One end of a robot vacuum cleaner's brush roller needs a piece that closes the tube and takes the drive. The ABS tube is 18 mm outside with a 14.6 mm bore that narrows slightly inward. Measured outward from its end face, a square socket of 6.3 mm begins at 3 mm and is 8.8 mm deep, tapering a little. A felt ring 1 mm thick, with an 8.6 mm bore, lies just before the socket. The drive gives 0.05 N·m at 1,250 rpm and 0.15 N·m in a jam. To take the roller out, the owner shifts it 5 mm away from the socket and then lowers it. Hair must not travel from the bristles, which reach 19 mm from the axis, to the bearing. Yearly need: 60,000.

I make the cap in ABS, like the tube, so that the two can be welded. A spigot 14.5 mm across and 5 mm long centres it in the bore. The flange is 30 mm across and stands well above the tube as a wall against hair; at 2 mm thick it leaves exactly the 1 mm for the felt.

The drive is a 6 mm square, 5.5 mm long. It enters the socket by 4.5 mm, so a 5 mm shift frees it. In a jam the shear stress at its root is about 150/(0.208 × 6³) = 3.3 MPa, low for ABS. A 2.8 mm hole from behind cores the square out so that it doesn't sink, and adds only a few per cent to that stress. Its corners are rounded to 0.3 mm and pass through the felt.

CAD program (OpenSCAD, mm):

```openscad
// Drive cap.

$fn = 96;

eps = 0.01;

DRAFT = 0.6;                    // on ribs, bosses and inner walls
ROLLER_SQUARE = 6;
SQUARE_RADIUS = 0.3;
SQUARE_TOP = 7.5;

CORE_BORE = 14.6;
SPIGOT_OUTER = CORE_BORE - 0.1;
SPIGOT_INNER = CORE_BORE - 3.1;
SPIGOT_DEPTH = 5;

FLANGE = 30;
FLANGE_THICKNESS = 2;

SCREW_BORE = 2.8;
SCREW_DEPTH = 5.8;

// How far a drafted wall leans over a height
function lean(height) = height * tan(DRAFT);

// Flange on z = 0 to 2, spigot into the core below it.
module roller_cap() {
    rotate_extrude()
        polygon([
            [0, 0],
            [SPIGOT_INNER / 2, 0],
            [SPIGOT_INNER / 2 + lean(SPIGOT_DEPTH), -SPIGOT_DEPTH],
            [SPIGOT_OUTER / 2 - lean(SPIGOT_DEPTH), -SPIGOT_DEPTH],
            [SPIGOT_OUTER / 2, 0],
            [FLANGE / 2, 0],
            [FLANGE / 2, FLANGE_THICKNESS],
            [0, FLANGE_THICKNESS]
        ]);
}

// Square drive with rounded corners, rooted in the flange.
module drive_square() {
    corner = ROLLER_SQUARE / 2 - SQUARE_RADIUS;
    height = SQUARE_TOP - FLANGE_THICKNESS;
    hull()
        for (x = [-corner, corner], y = [-corner, corner])
            translate([x, y, FLANGE_THICKNESS - eps])
                cylinder(h = height + eps,
                         r1 = SQUARE_RADIUS + lean(eps),
                         r2 = SQUARE_RADIUS - lean(height));
}

module screw_bore() {
    translate([0, 0, -eps])
        cylinder(h = SCREW_DEPTH + eps,
                 r1 = SCREW_BORE / 2 + lean(eps),
                 r2 = SCREW_BORE / 2 - lean(SCREW_DEPTH));
}

difference() {
    union() {
        roller_cap();
        drive_square();
    }
    screw_bore();
}
```
